The pump of a chiller hangs in its tank, with the motor above. One lid carries both, and the sensors, and lifts off with them. Positions in mm from the tank's centre, x right and y rearwards.

- Tank rim 206 x 164; 4.2 mm screws at ±96/±75; gasket 203 x 161 outside
- Two stainless riser tubes, 14 diameter, at -40/0 and 36/0; the pump hangs rigidly from them
- Motor bracket: M4 from above at -2/±35; motor 0.45 kg
- 6 mm pump shaft, turning at 3,200 rpm, at -2/0
- Stainless level tube, 7 diameter, at -80/-18
- Temperature probe at -66/12 and float switch at -60/-32, each with an M8 shank and nut
- Filling spout at 70/-41, 27 diameter where it passes
- Water, glycol, ethanol and vapour at -10 to 70 °C; the overflow lies 26 below the lid
- 2,000 a year

Pump, shaft and motor must stay in line, so one plate locates them all. It is stainless 316, like the tubes that are welded into it, and stands up to the wet side. A plastic lid could not be welded to them.

The plate is flat and 2.66 mm thick. That gives the M4 threads of the motor bracket 2.66 / 0.7 = 3.8 turns, so the bracket needs no nuts inside the tank. The laser cuts outline and holes in one set-up, and only the two bracket holes are drilled and tapped.

Holes for the three tubes are 0.1 mm over size, which locates them for welding. The shaft has a 7 mm hole, 0.5 mm clear all round. It needs no seal, because liquid leaves by the overflow 26 mm lower down.

The spout's hole is 32 mm, about 2.5 mm clear on each side, so the spout need not line up exactly. The outline, 206 x 164 mm with 7 mm corners, matches the rim.

The model, in CadQuery:

```python
"""Tank lid. Lifts off on four screws with the pump, the probe and the float switch; the evaporator stays in the tank.

The origin is the chiller's: the tank's centre lies at x = 0, y = -92, and the lid's underside at z = 252, with z up.
"""

import cadquery as cq

SIDES = (-1, 1)
M4_HOLE = 4.8
FILLER = (70, -133)
SPOUT_D = 28
TANK_Y = -92
TANK_Z = 56
TANK_H = 194
RIM = (206, 164)
RIM_R = 7
RIM_SCREW = (96, 75)
GASKET_GAP = 2
LID_T, LID_Z = 2.66, TANK_Z + TANK_H + GASKET_GAP
NIPPLE = (-80, -110)
PROBE = (-66, -80)
FLOAT = (-60, -124)
GLASS_D = 7
PUMP_X = -2
RISER_R = 38
RISER_TUBE = (14, 1.5)
SHAFT_D = 6
BRIDGE_SCREW = 35

LID_SCREWS = [(s * RIM_SCREW[0], TANK_Y + e * RIM_SCREW[1]) for e in SIDES for s in SIDES]
PUMP = (PUMP_X, TANK_Y)
RISERS = [(PUMP_X + s * RISER_R, TANK_Y) for s in SIDES]  # supply, return
BRIDGE_SCREWS = [(PUMP_X, TANK_Y + s * BRIDGE_SCREW) for s in SIDES]

lid = (
    cq.Workplane("XY", origin=(0, TANK_Y, LID_Z))
    .rect(*RIM)
    .extrude(LID_T)
    .edges("|Z")
    .fillet(RIM_R)
)

for d, places in (
    (M4_HOLE, LID_SCREWS),
    (4, BRIDGE_SCREWS),  # M4
    (SPOUT_D + 4, [FILLER]),
    (SHAFT_D + 1, [PUMP]),
    (GLASS_D + 0.1, [NIPPLE]),
    (8.2, [PROBE, FLOAT]),
    (RISER_TUBE[0] + 0.1, RISERS),
):
    lid = lid.faces(">Z").workplane(origin=(0, 0, 0)).pushPoints(places).hole(d)

result = lid
```
